An overhead stirrer mixes samples in a beaker. Its shaft links the motor to a propeller that the user changes by hand. Distances are downward from the underside of the motor's mounting disc.

- Motor shaft: 2 mm, knurled, ending at 7.5 mm. The joint is permanent.
- A plain PTFE bush, 8.03 mm bore as fitted, guides the shaft from 111.5 to 117.5 mm.
- The propeller's hub runs from 207.5 to 219.5 mm. Its bore narrows downward from 5.3 to 5.1 mm, with two flats 4.3 to 4.1 mm apart. It is 9 mm deep and opens below into a 6.4 mm recess.
- The propeller is pushed on and pulled off without tools, and must not drop off in use.
- Speed up to 2,500 rpm, torque up to 0.015 N m.
- The lower third stands in acid, alkali or salt solution, and must not contaminate the sample.
- 600 a year.

Polypropylene stands up to the samples and gives off no metal, and it is springy enough to make the snap joint in one piece. The shaft is rod ground to 7.8 mm and turned only at its ends, which leaves the long middle straight. In the bush it has 0.23 mm of play.

It is 218 mm long. A socket 1.95 mm wide and 6.5 mm deep is pressed onto the motor's knurl until it bottoms, which also sets the propeller's height.

The lower end is a 5 mm stub, 11.5 mm long, with flats 4 mm apart that drive the hub. A barb of 5.6 mm snaps out into the hub's recess. A slit 1.5 mm wide and 10.5 mm deep lets the two halves close. The flats leave corners on the barb, and for these to pass the 5.1 mm bore the halves must close by 0.76 mm, which takes about 1.0 mm at their tips. The pull to release is estimated at 15 N. With a barb of 5.9 mm the halves would have to close by 1.17 mm, which takes about 1.6 mm at their tips. The tips would meet first, and the pull to release is estimated at 30 N or more, too stiff for a propeller changed by hand.

About 100 mm of shaft hangs below the bush, so whip at 2,500 rpm is to be tested.

The part in CadQuery (millimetres):

```python
"""Stirrer shaft. Its socket is pressed home on the motor's knurled shaft. Its split stub snaps into the propeller, and drives it by two flats.
z is 0 at the shaft's top, 1 mm below the underside of the motor's mounting disc, and points up."""

import cadquery as cq

SHAFT_PLAY = 0.2
SHAFT_D, SHAFT_L, SHAFT_SOCKET = 8 - SHAFT_PLAY, 218, (1.95, 6.5)
SHAFT_STUB, STUB_FLATS, STUB_SLIT, STUB_BARB = (5, 11.5), 4, (1.5, 10.5), (5.6, 9)  # the barb: diameter, distance from the shoulder


def shaft_profile():
    """From the stub's end; the barb's upper flank slopes, so that the propeller can be pulled off."""
    r, stub, barb, shoulder = SHAFT_D / 2, SHAFT_STUB[0] / 2, STUB_BARB[0] / 2, SHAFT_STUB[1] - SHAFT_L
    root = shoulder - STUB_BARB[1]
    return [(stub - 0.3, -SHAFT_L), (barb, root - 0.8), (barb, root - 0.4), (stub, root), (stub, shoulder), (r - 0.5, shoulder), (r, shoulder + 0.5), (r, -0.5), (r - 0.5, 0)]


shaft = (
    cq.Workplane("XZ")
    .polyline([(0, -SHAFT_L), *shaft_profile(), (0, 0)])
    .close()
    .revolve(360, (0, 0), (0, 1))
)
socket = cq.Workplane("XY").circle(SHAFT_SOCKET[0] / 2).extrude(-SHAFT_SOCKET[1])
flats = (
    cq.Workplane("XY", origin=(0, 0, -SHAFT_L))
    .rarray(1, STUB_FLATS + SHAFT_D, 1, 2)
    .rect(2 * SHAFT_D, SHAFT_D)
    .extrude(SHAFT_STUB[1])
)
slit = (
    cq.Workplane("XZ", origin=(0, 0, -SHAFT_L))
    .slot2D(2 * STUB_SLIT[1], STUB_SLIT[0], 90)
    .extrude(SHAFT_D, both=True)
)

result = shaft.cut(socket).cut(flats).cut(slit)
```
